A robot's forearm rolls about its own length, and this part is its root, running in the arm housing. Positions count along the forearm from the elbow. Tapered roller bearings of 90 and 100 mm bore sit at −90 to −67 and 203 to 228 mm. A 120 mm shaft seal runs at 237 to 249 mm, and a ring is pressed on at 252 to 276. The forearm tube, 120 mm outside, begins at 276; its 100.6 mm bore is ready for a 100 mm long seat, with a 10 mm locking screw 22 mm from its end. At −90 a gear wheel with a 55 mm spigot is fixed by eight M8 screws and two 6 mm dowels on a 73 mm circle, and a 55 x 10 mm bearing sits behind the spigot. A 35 mm shaft passes through. Torque peaks at 400 Nm, bending at 1.7 kNm. 300 a year.

Everything here is round and must run true, so I turn it from hollow S355 bar and grind the bearing seats, seal land and tube seat in one setting. The lands step up from the rear, 90, 94, 100, 110 and 120 mm, so the bearings go on from that end.

The last 100 mm are ground to 100.7 mm, and the warmed tube shrinks on 0.1 mm tight. That gives about 28 MPa, which with a friction of 0.15 passes some 6.7 kNm against the 400 Nm needed. A 7.2 mm hole takes the locking screw's dog point.

The 50 mm bore leaves room round the inner shaft. It opens to 55 mm for 16 mm at the rear, for spigot and bearing together. Threads and dowel holes lie in the rear face. The weakest section is the 94 mm land beside the front bearing: 1,700 Nm / 75,000 mm³ = 23 MPa.

The model, in CadQuery:

```python
"""Tube spindle."""

import math
import cadquery as cq


def polar(radius, angle, about=(0, 0)):
    return about[0] + radius * math.cos(math.radians(angle)), about[1] + radius * math.sin(math.radians(angle))


def circle_of(radius, count, first=0):
    return [polar(radius, first + 360 * k / count) for k in range(count)]


LEAD_IN = 0.6
SHRUNK = 0.1
SNUG = 0.02
PITCH = {3: 0.5, 4: 0.7, 5: 0.8, 6: 1, 8: 1.25, 10: 1.5, 12: 1.75, 16: 2, 20: 2.5, 24: 3}
REAR_FACE = -90
NOSE_BEARING = 203
TUBE_SCREWS, TUBE_DOWELS, SPINDLE_BORE, REAR_BEARING = circle_of(36.5, 8, 22.5), circle_of(36.5, 2), 50, -84
TUBE_D = 120
TUBE_WALL = 10
TUBE_ENDS = (276, 1030)
TUBE_SEAT, TUBE_SPIGOTS = 100.6, (100, 60)  # the tube's ground ends are shrunk on spindle and flange: three lengths, for the lathe's sake
DOG = 7
LOCK_INSET = 22


def spun(corners):
    """A body turned about z from corners (radius, z)."""
    return cq.Workplane("XZ").polyline(corners).close().revolve(360, (0, 0), (0, 1))


def drill_point(d):
    return d / 2 / math.tan(math.radians(59))


def tap(d, depth):
    pitch = PITCH[d]
    pilot = round(d - pitch + 0.01, 1)
    drilled = depth + 2.5 * pitch
    return spun([(0, 0), (d / 2, 0), (d / 2, depth), (pilot / 2, depth), (pilot / 2, drilled), (0, drilled + drill_point(pilot))])


def ream(d, depth):
    pilot, drilled = d - 0.2, depth + 0.5
    return spun([(0, 0), (d / 2, 0), (d / 2, depth), (pilot / 2, depth), (pilot / 2, drilled), (0, drilled + drill_point(pilot))])


def drill(d, depth):
    return spun([(0, 0), (d / 2, 0), (d / 2, depth), (0, depth + drill_point(d))])


end = TUBE_ENDS[0] + TUBE_SPIGOTS[0]
rear_r, nose_r = (90 + SNUG) / 2, (100 + SNUG) / 2
tube_r, seat_r = TUBE_D / 2, (TUBE_SEAT + SHRUNK) / 2
outer = [
    (rear_r - LEAD_IN, REAR_FACE),
    (rear_r, REAR_FACE + LEAD_IN),
    (rear_r, REAR_FACE + 26),
    (47 - LEAD_IN, REAR_FACE + 26),
    (47, REAR_FACE + 26 + LEAD_IN),
    (47, NOSE_BEARING - 2),
    (nose_r - LEAD_IN, NOSE_BEARING - 2),
    (nose_r, NOSE_BEARING - 2 + LEAD_IN),
    (nose_r, NOSE_BEARING + 25),
    (55 - LEAD_IN, NOSE_BEARING + 25),
    (55, NOSE_BEARING + 25 + LEAD_IN),
    (55, NOSE_BEARING + 30),
    (tube_r - 2, NOSE_BEARING + 30),
    (tube_r, NOSE_BEARING + 32),
    (tube_r, TUBE_ENDS[0] - LEAD_IN),
    (tube_r - LEAD_IN, TUBE_ENDS[0]),
    (seat_r, TUBE_ENDS[0]),
    (seat_r, end - 2),
    (seat_r - 2, end),
]

bearing_r, bore_r = (55 - SNUG) / 2, SPINDLE_BORE / 2
inner = [
    (bearing_r + LEAD_IN, REAR_FACE),
    (bearing_r, REAR_FACE + LEAD_IN),
    (bearing_r, REAR_BEARING + 10),
    (bore_r + LEAD_IN, REAR_BEARING + 10),
    (bore_r, REAR_BEARING + 10 + LEAD_IN),
    (bore_r, end - LEAD_IN),
    (bore_r + LEAD_IN, end),
]

spindle = spun(outer + inner[::-1])

screw_hole = tap(8, 17)
for x, y in TUBE_SCREWS:
    spindle = spindle.cut(screw_hole.translate((x, y, REAR_FACE)))

dowel_hole = ream(6, 11)
for x, y in TUBE_DOWELS:
    spindle = spindle.cut(dowel_hole.translate((x, y, REAR_FACE)))

dog_hole = (
    drill(DOG + 0.2, 3.5)
    .rotate((0, 0, 0), (0, 1, 0), 90)
    .translate((-TUBE_D / 2 + TUBE_WALL - 0.5, 0, TUBE_ENDS[0] + LOCK_INSET))
)

result = spindle.cut(dog_hole)
```
